A drone's front arm must snap into two rest positions 110° apart, and this fixed cam on the frame makes them. With the hinge axis as z and z = 0 at the arm's lower face, the frame's lug fills z = -3.5 to -0.2 and has a 7.4 mm hole, with two screw pilots at (2.5, ±7.3). The arm's bore above is 7.4 mm wide. In it slides a counter-cam with two opposite teeth on a track of 4.6 to 7 mm diameter, 10° wide at the tip, with flanks that rise 1 mm in 14°. They travel from -55° to +55° about the x axis under 60 to 85 N, and at both ends must still push the arm onward against its stop. A 2.5 mm pin passes through, with its 5.2 mm head below; it can press sideways with up to 150 N. The joint is greased and open to dust. Make 600,000 a year.

Small steep ramps that rub under 85 N need hard steel, and at 600,000 a year they should come finished from a mould: stainless 420, metal injection moulded, hardened and tumbled.

The piece enters the lug from below. A 1.1 mm flange lies against the lug, with two ears for the screws, which stop it turning. The pin's head presses on the flange. A 7.3 mm journal passes through the lug and stands 1.2 mm into the arm, so it also guides the arm's lower end.

On the journal stand two lobes, 1 mm high with 14° ramps to match the teeth. Their tops are 83° wide. From a lobe's middle, the tooth clears the top at 41.6 + 5 = 46.6°, but the stops come at 55°. It is then 8.4° down the ramp, 0.4 mm from the bottom, so the spring keeps pressing the arm onto its stop. With tops 100° wide the teeth would rest on the crest and hold nothing.

CAD program (FreeCAD, mm):

```python
"""Front cam."""

import math
import FreeCAD as App
import Part
from FreeCAD import Vector

DRAFT = 0.6
CLEAR = 1.9
FRONT_FOLD = 110
JOURNAL = 7.3
HINGE_PIN = 2.5
FLANGE_T = 1.1
LUG_T = 3.5
CAM_RISE = 1
CAM_RAMP = 14
CAM_TOOTH = 10
CAM_REST = 0.4
CAM_TRACK = (4.6, 7)
FRONT_CAM_S = 1.2
FRONT_EARS = (7.3, -2.5)


def polar(r, angle, z):
    return Vector(r * math.cos(math.radians(angle)), r * math.sin(math.radians(angle)), z)


def sector(r0, r1, a0, a1, z):
    middle = (a0 + a1) / 2
    return Part.Wire([
        Part.Arc(polar(r1, a0, z), polar(r1, middle, z), polar(r1, a1, z)).toShape(),
        Part.LineSegment(polar(r1, a1, z), polar(r0, a1, z)).toShape(),
        Part.Arc(polar(r0, a1, z), polar(r0, middle, z), polar(r0, a0, z)).toShape(),
        Part.LineSegment(polar(r0, a0, z), polar(r1, a0, z)).toShape(),
    ])


def upright(points, z0, z1, r):
    """An outline drawn from z0 to z1, its corners rounded by r."""
    corners = [Vector(x, y, z0) for x, y in points]
    solid = Part.Face(Part.makePolygon([*corners, corners[0]])).extrude(Vector(0, 0, z1 - z0))
    return solid.makeFillet(r, [e for e in solid.Edges if e.BoundBox.ZLength > (z1 - z0) / 2])


def hole(x, y, d, z0, z1):
    return Part.makeCylinder(d / 2, z1 - z0, Vector(x, y, z0))


def ring(bore, d, z0, z1):
    return hole(0, 0, d, z0, z1).cut(hole(0, 0, bore, z0 - 1, z1 + 1))


def lobes(top, base):
    """Two lobes of a face cam on the x axis, this many degrees wide at their top; they rise from base."""
    lobe = Part.makeLoft([sector(0.8, 6, -half, half, base + z)
                          for z, half in ((0, top / 2 + CAM_RAMP), (CAM_RISE, top / 2))], True, True)
    lobe = lobe.common(ring(*CAM_TRACK, base - 2, base + 2))
    return [lobe, lobe.rotated(Vector(0, 0, 0), Vector(0, 0, 1), 180)]


def journal(root, top):
    """A fixed cam's journal, with a lead-in for the arm."""
    r = JOURNAL / 2
    profile = [(0, root), (r, root), (r, top - 0.12), (r - 0.12, top), (0, top), (0, root)]
    face = Part.Face(Part.makePolygon([Vector(x, 0, z) for x, z in profile]))
    return face.revolve(Vector(0, 0, 0), Vector(0, 0, 1), 360)


def cam_top(fold):
    """So wide that the sliding cam's tooth still bears on a ramp at both stops."""
    return fold - CAM_TOOTH - 2 * CAM_RAMP * (1 - CAM_REST / CAM_RISE)


def make_front_cam():
    under, (across_, out) = -LUG_T - FLANGE_T, FRONT_EARS
    cam = upright([(-3.9, -1.8), (0.3, -across_ - 2), (5.4, -across_ - 2),
                   (5.4, across_ + 2), (0.3, across_ + 2), (-3.9, 1.8)], under, -LUG_T, r=1.8)
    height = LUG_T - 0.5
    post = Part.makeCone(JOURNAL / 2 + height * math.tan(math.radians(DRAFT)), JOURNAL / 2, height, Vector(0, 0, -LUG_T))
    cam = cam.multiFuse([post, journal(-0.5, FRONT_CAM_S), *lobes(cam_top(FRONT_FOLD), FRONT_CAM_S)])
    cam = cam.cut([hole(0, 0, HINGE_PIN + 0.1, under - 1, 4),
                   *(hole(-out, y, CLEAR, under - 1, 0) for y in (across_, -across_))])
    return cam.removeSplitter()


result = make_front_cam()
Part.show(result)
```
